The tread under a robot's foot: it grips the floor and softens each step.

- The foot's underside is flat and the same on both sides of its middle line. Distances along it count from below the ankle, toes positive. Half widths in mm: -66: 7; -62: 18; -52: 28; -35: 33; 0: 34; 45: 36; 85: 38.5; 112: 36; 130: 27; 139: 16; 142: 7. A smooth curve joins these points, and heel and toe end straight across. Along its middle the underside is open, from -57 to 109 and 12 to 20 mm wide; the pad has no backing or glue there.
- Four screw heads, 5.5 mm across and 2.4 mm high, stand out of the underside at (-45, ±18) and (88, ±22). They must not touch the floor, and must stay within reach of a screwdriver.
- One foot carries 383 N standing, and about three times that on landing.
- Smooth, dry indoor floors.
- One shape for left and right; 8,000 a year.

A flat pad of even thickness needs no mould: it is cut from rubber sheet with a steel-rule die and glued on.

The sheet is 4 mm thick. That sinks the 2.4 mm screw heads and leaves 1.6 mm between them and the floor. The four holes are 7 mm, so the heads have 0.75 mm of room all round and the screws come out without peeling off the sole.

The edge should follow the foot but lie at least 0.3 mm inside it, so that a slightly misplaced pad doesn't stick out and peel. Arcs through points just 0.3 mm inside the listed ones would miss this: between the points they swell past the foot, by up to 1.1 mm about 17 mm behind the ankle, and the round heel and toe would stand out 0.5 mm. So the points lie another 1.5 mm further in, at the sides and at both ends. That leaves the edge 0.4 mm inside the foot where it swells most, 1 mm at heel and toe, and nowhere more than about 2.5 mm.

The edge is a chain of arcs, closed by a round heel and toe, which suits a bent steel rule. The pad is 206 mm long and about 74 mm wide. Being symmetrical it fits either foot.

The model, in FreeCAD:

```python
"""Sole."""

import FreeCAD as App
import Part
from FreeCAD import Vector

SOLE = 4
SOLE_HOLE = 7
FOOT_OUTLINE = [(-66, 7), (-62, 18), (-52, 28), (-35, 33), (0, 34), (45, 36), (85, 38.5), (112, 36), (130, 27), (139, 16), (142, 7)]
FOOT_SCREWS = [(-45, -18), (-45, 18), (88, -22), (88, 22)]
UP = Vector(0, 0, 1)


def sole_arcs():
    """The sole's edge as arcs through three points each, clockwise from the heel."""
    heel, toe = FOOT_OUTLINE[0][0], FOOT_OUTLINE[-1][0]
    # The points lie well inside the foot, as the arcs swell by up to 1.4 between them
    side = [(u + 1.5 * (heel + toe - 2 * u) / (toe - heel), wide - 1.8) for u, wide in FOOT_OUTLINE]
    points = [*side, (side[-1][0] + 0.5, 0), *[(u, -v) for u, v in side[::-1]], (side[0][0] - 0.5, 0), side[0]]
    points = [Vector(u, v, 0) for u, v in points]
    return [points[k:k + 3] for k in range(0, len(points) - 1, 2)]


def make_sole():
    outline = Part.Wire([Part.Arc(*points).toShape() for points in sole_arcs()])
    sole = Part.Face(outline).extrude(UP * SOLE)
    holes = [Part.makeCylinder(SOLE_HOLE / 2, SOLE, Vector(u, v, 0), UP) for u, v in FOOT_SCREWS]
    return sole.cut(holes)


result = make_sole()
Part.show(result)
```
